Front end of a forklift's left fork, holding the sensors that find the pallet.
- Datum: fork centre (x, right), end of the blade (y, forward), blade's underside at the heel (z); mm. Left and right are as seen from in front of the truck, facing the forks' tips.
- Blade: 112 wide over its strips. Its end spans z 13 to 26, with a 2 mm chamfer on the upper edge, and above z 26 it is cut away for 72 mm back.
- Screws: four M8 from below, x -18 and 28, 14 and 48 behind the blade's end.
- Deck: 3 mm sheet on z 40, three M4 at x -19, 0, 19, y 63.
- Sensors: a round one, 18 diameter, looking forward on the outer (left) side; a range sensor with a 44 x 12 window in the middle; a pallet sensor looking up on the inner side; a cable splitter 22 x 24. Units are up to 22.8 high.
- Lead: socket facing rearward at x -44.5, z 33.
- Load: 4.9 kN down on the nose, 100 ahead of the blade.
- It meets pallets and floors daily. 200 a year.

Strength is decided at the joint. The tip rests on the blade with a tongue 88 wide, 14 thick and 60 long. With 4.9 kN at 100 mm, the tongue bends with 490 N m: 170 MPa. The two rear M8, 48 mm back, hold about 5 kN each. Tempered 42CrMo4 bears that and the knocks, so I mill the tip from a tempered block, with no hardening afterwards to distort it.

The body is 100 long and 27 high, and narrows from 112 to 102 over the front 70 mm to find the opening. A pocket 96 x 80 takes the sensors, over a 4 mm floor and behind a 4 mm front wall with the windows. The rear wall is 16 mm. An island 50 x 12 left in the pocket carries the deck and its three M4 threads.

The tongue is set off to the right, which frees the left side for the lead's plug. Screws through the inner flank hold the pallet sensor and the splitter.

CAD program (FreeCAD, mm):

```python
"""Left tip. Here y runs rearward from the front face of the fork's shank: the blade's end lies at y = -1050, the nose at y = -1150."""

import math

import FreeCAD as App
import Part
from FreeCAD import Vector

PITCH = {3: 0.5, 4: 0.7, 5: 0.8, 6: 1, 8: 1.25, 10: 1.5, 12: 1.75}  # ISO 261 coarse
CORE = {3: 2.5, 4: 3.3, 5: 4.2, 6: 5, 8: 6.8, 10: 8.5, 12: 10.2}  # tap drills
CLEAR = {3: 3.4, 4: 4.5, 5: 5.5, 6: 6.6, 8: 9, 10: 11, 12: 13.5}  # ISO 273 medium
TAP_DEPTH = {3: 8, 4: 9, 5: 11, 6: 12, 8: 16, 12: 24}  # of blind threads
SUNK = 2.25  # countersink for ISO 10642, in diameters
FORK_W, FORK_T = 100, 40  # ISO 2330 fork arm
BLADE_L = 1150  # with the tip
TIP_L, TIP_W, TIP_TAPER_L = 100, 102, 70
FORK_END = TIP_L - BLADE_L
TAPER_RISE = 13
STRIP_T = 6  # wear strips on both flanks
BLADE_W = FORK_W + 2 * STRIP_T
TIP_Z = (FORK_T + TAPER_RISE) / 2
TIP_FLOOR, TIP_FRONT, TIP_REAR = 4, 4, 16  # walls of the sensor pocket
POCKET_W, POCKET_R = 96, 4.5
POCKET_Z = TAPER_RISE + TIP_FLOOR
RIB_Y, RIB_W, RIB_T = -1113, 50, 12  # carries the deck across the pocket
RIB_SCREWS = [(x, RIB_Y) for x in (-19, 0, 19)]
LAP_Z = 26
TIP_LAP_X, TIP_LAP_L, TIP_LAP_R = (-39, 49), 60, 2  # the tip's half, which leaves room for the plug on its left
TIP_SCREWS = [(x, FORK_END + y) for x in (-18, 28) for y in (14, 48)]  # four M8 from below
TIP_LEAD_X, TIP_LEAD_Z = -44.5, 33  # the tip's socket
LENS_X = 36
LENS_D = 18
RANGE_WINDOW, SIDE_WINDOW, WINDOW_R = (44, 12), (7, 14), 3  # in the front: wide, high
PALLET_X = 42
FLANK_SCREWS_Y, FLANK_SCREWS_Z, FLANK_SINK = (-1137, -1083), (21, 35), 0.3  # four M3 in the inner flank hold the pallet sensor and the splitter
PIPE_D, PIPE_X, PIPE_Z = 4, 18, 36  # light pipe of the range sensor's lamp, on the inner side
RANGE_Y = TIP_FRONT + 10 - BLADE_L
RANGE_SCREW_X = 17
PLUG_NOSE = (8, 7)
RANGE_SCREWS = [(side * RANGE_SCREW_X, RANGE_Y + 4) for side in (-1, 1)]
RIGHT = Vector(1, 0, 0)
REAR = Vector(0, 1, 0)
FRONT = Vector(0, -1, 0)
UP = Vector(0, 0, 1)


def drilled(part, points, way, d, depth):
    """Holes that open toward way."""
    return part.cut([Part.makeCylinder(d / 2, depth, Vector(*p), way * -1) for p in points])


def tapped(part, points, way, d, depth=None):
    """Blind threads, with two pitches of the tap drill's hole below them."""
    depth = depth or TAP_DEPTH[d]
    part = drilled(part, points, way, d, depth)
    return drilled(part, points, way, CORE[d], depth + 2 * PITCH[d])


def sunk(part, points, way, d, mouth, depth):
    """Holes with a 90 degree countersink or lead-in."""
    part = drilled(part, points, way, d, depth)
    return part.cut([Part.makeCone(mouth / 2, d / 2, (mouth - d) / 2, Vector(*p), way * -1) for p in points])


def rounded_box(size, corner, way, radius):
    """A box whose edges along way are rounded."""
    box = Part.makeBox(*size, Vector(*corner))
    edges = [e for e in box.Edges if abs(e.tangentAt(e.FirstParameter).dot(way)) > 0.9]
    return box.makeFillet(radius, edges)


def mirrored(half):
    return [*half, *[(-c[0], *c[1:]) for c in half[::-1]]]


def blade_plan(z, start):
    corners = mirrored([(TIP_W / 2, -BLADE_L), (BLADE_W / 2, TIP_TAPER_L - BLADE_L), (BLADE_W / 2, start)])
    points = [Vector(x, y, z) for x, y in corners]
    return Part.Face(Part.makePolygon(points + points[:1]))


def tip_lap():
    x = TIP_LAP_X[0]
    end = FORK_END + TIP_LAP_L
    lap = [
        (FORK_END + TIP_LAP_R, LAP_Z),
        (end, LAP_Z),
        (end, FORK_T),
        (FORK_END - 1, FORK_T),
        (FORK_END - 1, TAPER_RISE),
        (FORK_END, TAPER_RISE),
        (FORK_END, LAP_Z - TIP_LAP_R),
    ]
    points = [Vector(x, y, z) for y, z in lap]
    inset = TIP_LAP_R * (1 - math.sqrt(0.5))
    arc = Part.Arc(points[-1], Vector(x, FORK_END + inset, LAP_Z - inset), points[0]).toShape()
    profile = Part.Face(Part.Wire(Part.makePolygon(points).Edges + [arc]))
    return profile.extrude(RIGHT * (TIP_LAP_X[1] - TIP_LAP_X[0]))


def tip_pocket():
    height = FORK_T - POCKET_Z
    pocket = rounded_box(
        (POCKET_W, TIP_L - TIP_FRONT - TIP_REAR, height),
        (-POCKET_W / 2, TIP_FRONT - BLADE_L, POCKET_Z),
        UP,
        POCKET_R,
    )
    rib = rounded_box((RIB_W, RIB_T, height), (-RIB_W / 2, RIB_Y - RIB_T / 2, POCKET_Z), UP, 2)
    return pocket.cut(rib)


def tip_windows(hand):
    windows = []
    for x, (width, height) in [(0, RANGE_WINDOW), (-hand * (PALLET_X - 2), SIDE_WINDOW)]:
        size = (width, TIP_FRONT + POCKET_R, height)
        windows.append(rounded_box(size, (x - width / 2, -BLADE_L, TIP_Z - height / 2), REAR, WINDOW_R))
    return windows


def tip_flank_screws(hand):
    """Their heads lie just under the inner flank, which narrows toward the nose."""
    half = lambda y: TIP_W / 2 + (BLADE_W - TIP_W) / 2 * (y + BLADE_L) / TIP_TAPER_L
    return [(-hand * round(half(y) - FLANK_SINK, 1), y, z) for y in FLANK_SCREWS_Y for z in FLANK_SCREWS_Z]


hand = -1

nose = blade_plan(TAPER_RISE, FORK_END).extrude(UP * (FORK_T - TAPER_RISE))
nose = nose.fuse(tip_lap()).removeSplitter()
nose = nose.cut(tip_pocket())
nose = nose.cut(tip_windows(hand))
nose = drilled(nose, [(hand * LENS_X, -BLADE_L, TIP_Z)], FRONT, LENS_D, TIP_FRONT + POCKET_R)
nose = drilled(nose, [(x, y, FORK_T) for x, y in TIP_SCREWS], UP, 8, FORK_T - LAP_Z)
nose = drilled(nose, [(TIP_LEAD_X, FORK_END, TIP_LEAD_Z)], REAR, PLUG_NOSE[0], TIP_REAR + POCKET_R)
nose = tapped(nose, [(x, y, FORK_T) for x, y in RIB_SCREWS], UP, 4)
nose = drilled(nose, [(x, y, POCKET_Z) for x, y in RANGE_SCREWS], UP, 3, TIP_FLOOR)
nose = drilled(nose, [(-hand * PIPE_X, -BLADE_L, PIPE_Z)], FRONT, PIPE_D, TIP_FRONT)
flank_screws = [(x - hand * 2 * FLANK_SINK, y, z) for x, y, z in tip_flank_screws(hand)]
nose = sunk(nose, flank_screws, RIGHT * -hand, CLEAR[3], 3 * SUNK + 4 * FLANK_SINK, BLADE_W - POCKET_W)

result = nose.removeSplitter()
Part.show(result)
```
